The drone's camera turns on two identical direct-drive units, so we need 240 of these a year. The piece closes the back of a unit and holds the second of its two shaft bearings.

Datum: z along the shaft, from the output face. The housing ends at z = 30 with a 58 mm flange and a 40.05 bore. Its four screws, 2.5 mm on one unit and 2.2 mm on the other, sit on a 52 circle, at 45° to the axes. The bearing is 17 × 26 × 5 and occupies z = 29 to 34; it is bonded in. Motor windings reach z = 27.6. A plate or cover seats on the back at z = 33. An encoder ring, 26 across, turns from z = 35.5, and a 19.5 mm retaining ring turns between 34 and 35.

The motor's wires pass at x = 17.5, y = 0, in a 2.7 sleeve, and on one unit a cable passes at x = 0, y = 26.

A 3 g side load on the cameras puts about 130 N on this bearing. The first bearing sits in the housing, and the two must line up.

Alignment is the real task. The cap finds the housing by a 40 mm register in its 40.05 bore, and register and bearing seat are turned in one chucking, so they share an axis. I turn it from 6061 bar and anodise it black; 130 N is a light load for either metal or bearing.

The seat is 26.03 mm, which leaves room for retaining compound. It ends in a shoulder at z = 34, bored to 24 mm so the retaining ring turns freely inside.

The register starts at z = 28.5, 0.9 mm clear of the windings. The flange is 3 mm thick and matches the housing's 58 mm. Behind it a 31 mm hub encloses the bearing and stops at z = 35.2, 0.3 mm short of the encoder ring.

Six 2.7 mm holes are drilled in a jig: four for screws, one for the wires and one for the cable. Both units can then use the same piece.

The part in CadQuery (millimetres):

```python
"""Drive cap."""

import math
import cadquery as cq

CLEAR = {2: 2.4, 2.2: 2.7, 2.5: 2.7, 2.9: 3.4, 3: 3.4, 4: 4.5, 5: 5.5}  # clearance hole of each screw
BEARING = (17, 26, 5)
BEARING_SEAT = BEARING[1] + 0.03
HOUSING_PCD = 52
FLANGE_D = 58
CAP_Z = 33
LEAD_R = 18
DRIVE_CAP = (((28.5, 39.4), (28.8, 40), (30, 40), (30, FLANGE_D), (CAP_Z, FLANGE_D), (CAP_Z, 31), (35.2, 31)), ((28.5, 26.8), (28.9, BEARING_SEAT), (34, BEARING_SEAT), (34, 24), (35.2, 24)))


def circle_of(count, pcd, start=45):
    return [(pcd / 2 * math.cos(a), pcd / 2 * math.sin(a)) for a in (math.radians(start + 360 * k / count) for k in range(count))]


def turned(profile):
    """Revolves a turned piece's outside and bore about z."""
    points = [(d / 2, z) for z, d in (*profile[0], *profile[1][::-1])]
    return cq.Workplane("XZ").polyline(points).close().revolve(360, (0, 0, 0), (0, 1, 0))


HOUSING_HOLES = circle_of(4, HOUSING_PCD)
HOUSING_WAY = (0, HOUSING_PCD / 2)  # the tilt drive's cable passes the flange here

cap = (
    turned(DRIVE_CAP)
    .copyWorkplane(cq.Workplane("XY", origin=(0, 0, CAP_Z)))
    .pushPoints([*HOUSING_HOLES, HOUSING_WAY, (LEAD_R - 0.5, 0)])
    .hole(CLEAR[2.5])
)

result = cap
```
